Emergency stop buttons on a moving floor vehicle must be easy to strike with a hand, yet never stand proud where they could catch on things in passing. Design the recess that holds one.
- Button: for a 22 mm panel hole, head 40 across, top 40 above the panel with its 60 mm legend disc in place.
- It sits behind an opening of 106 x 76 in a 2 mm steel cover, and is fitted from inside. Datum: the cover's inner face.
- Nothing may show on the outside; the cover can carry weld studs inside.
- The frame begins 72 behind the datum, with an 85 x 90 opening for the button's contacts.
- Fingers need room around the head to twist it free.
- Four per vehicle, 400 a year.

The depth comes first. With the floor 42 behind the cover's inner face, a 40 mm button ends 2 behind it, and 4 below the outside. The back of the cup is at 44, well short of the frame.

Inside it measures 110 x 80, so there are 20 mm above and below the head and 35 at the ends, where the fingers go in to twist. The cover's opening is 2 mm smaller all round and hides the cup's edge.

A drawn cup would need a tool, which 400 a year doesn't justify. I fold it from one 2 mm DC01 blank: two ends, two sides and two ears, six bends in all. The corners stay open, so nothing needs welding. The ears lie flat on the cover's inside, and two 6 mm holes, set diagonally, go over M4 studs. The 22.3 hole takes the button.

The part in build123d (millimetres):

```python
"""Stop cup. Recess for a stop button; the cover's inner face is z = 0, and the cup lies behind it, toward -Z."""

import math
from build123d import *

SKIN = 2
CUP_L, CUP_H, CUP_DEPTH, CUP_EAR = 110, 80, 42, 22
PANEL_HOLE = 22.3  # IEC 60947-5-1 panel hole for 22 mm buttons
STUD_HOLE = 6
CUP_STUDS = [(-68, -20), (68, 20)]
Z = Vector(0, 0, 1)


def outline(*corners):
    """A face through corners (x, y) or (x, y, radius)."""
    points, ends, edges = [Vector(c[0], c[1]) for c in corners], [], []
    for k, corner in enumerate(corners):
        here, radius = points[k], corner[2] if len(corner) > 2 else 0
        back, on = (points[k - 1] - here).normalized(), (points[(k + 1) % len(points)] - here).normalized()
        half = math.radians(back.get_angle(on)) / 2
        ends.append((here + back * (radius / math.tan(half)), here + on * (radius / math.tan(half))))
        if radius:
            edges.append(Edge.make_three_point_arc(ends[-1][0], here + (back + on).normalized() * (radius / math.sin(half) - radius), ends[-1][1]))
    edges += [Edge.make_line(a[1], b[0]) for a, b in zip(ends, ends[1:] + ends[:1]) if (a[1] - b[0]).length > 1e-6]
    face = Face(Wire(edges))
    return face if face.normal_at().Z > 0 else -face


def strip(line, thickness, radius=0):
    """Section of a bent sheet: it lies to the left of the line. A corner (x, y, r) has its own inside radius."""
    points = [Vector(p[0], p[1]) for p in line]
    ways = [(b - a).normalized() for a, b in zip(points, points[1:])]
    near, far = [], []
    for k, here in enumerate(points):
        before, after = ways[max(k - 1, 0)], ways[min(k, len(ways) - 1)]
        shifted = here + Z.cross(before + after) * (thickness / (1 + before.dot(after)))
        inside, turn = line[k][2] if len(line[k]) > 2 else radius, before.cross(after).Z
        radii = (0, 0) if abs(turn) < 1e-9 else (inside + thickness, inside) if turn > 0 else (inside, inside + thickness)
        near.append((here.X, here.Y, radii[0]))
        far.append((shifted.X, shifted.Y, radii[1]))
    return outline(*near, *far[::-1])


x, y, floor = CUP_L / 2 + SKIN, CUP_H / 2 + SKIN, -CUP_DEPTH - SKIN
with BuildPart() as cup:
    hat = [(-x - CUP_EAR, -SKIN), (-x, -SKIN), (-x, floor), (x, floor), (x, -SKIN), (x + CUP_EAR, -SKIN)]
    extrude(Plane.XZ * strip(hat, SKIN, SKIN), amount=CUP_H / 2 - 2 * SKIN, both=True)
    extrude(Plane.YZ * strip([(-y, -0.5), (-y, floor), (y, floor), (y, -0.5)], SKIN, SKIN), amount=CUP_L / 2 - 2 * SKIN, both=True)
    with BuildSketch(Plane.XY.offset(floor)):
        Rectangle(CUP_L - 2 * SKIN, CUP_H - 4 * SKIN)
    extrude(amount=SKIN)
    Hole(PANEL_HOLE / 2)
    with Locations(CUP_STUDS):
        Hole(STUD_HOLE / 2)

result = cup.part
```
